I need the middle piece of a push-pull rod that works the forearm of a painting robot. Measure from the centre of the lower bearing: the upper one is 1000 mm above it, and the two bearing axes must be parallel. A cast-steel eye sits at each end. Its shoulder, where your piece begins, stands 131 mm from its bearing's centre, and we'll cast the eye's end to suit whatever section you pick.

The rod pushes and pulls with up to 40 kN at the drive's peak. Allow 80 kN for a rare overrun onto the end buffers. It swings past parts that stand 28 mm from its centre plane on one side and 29 mm on the other, so keep it inside 56 mm of width. It lives in solvent mist and gets wiped down. We need 300 a year.

The length follows from the eyes: 1000 − 2 × 131 = 738 mm. What remains to choose is the section.

I take square tube, 50 × 50 × 3 mm, in S235. It leaves 3 mm on each side within the 56 mm. With its rounded corners it has 546 mm², so 40 kN gives 73 MPa and the rare 80 kN gives 147 MPa, below the 235 MPa yield. As a strut pinned 1000 mm apart it would buckle at about 400 kN, so it yields long before it buckles.

A round tube of the same width and wall would also carry the load, at 90 MPa. The square one lines up both eyes roughly by its flats. The tube itself may be twisted by a degree or two, so a welding jig with a pin through each eye's bore must keep the bearing axes parallel.

S235 welds readily, and both ends are welded to the eyes. The piece needs only two square saw cuts, with no holes or machining. It is painted after welding, so the paint covers the seams too.

The model, in CadQuery:

```python
"""Rod tube. Its lower end is at z = 0, 131 mm above the lower bearing's centre."""

import cadquery as cq

VERTICAL_ARM = 1000
ROD = 50
ROD_WALL = 3
ROD_NECK_LENGTH = 125
ROD_PLUG = (6, 16)
ROD_LENGTH = VERTICAL_ARM - 2 * (ROD_NECK_LENGTH + ROD_PLUG[0])

bore = (
    cq.Workplane("XY")
    .rect(ROD - 2 * ROD_WALL, ROD - 2 * ROD_WALL)
    .extrude(ROD_LENGTH)
    .edges("|Z")
    .fillet(5 - ROD_WALL)
)

result = (
    cq.Workplane("XY")
    .rect(ROD, ROD)
    .extrude(ROD_LENGTH)
    .edges("|Z")
    .fillet(5)
    .cut(bore)
)
```
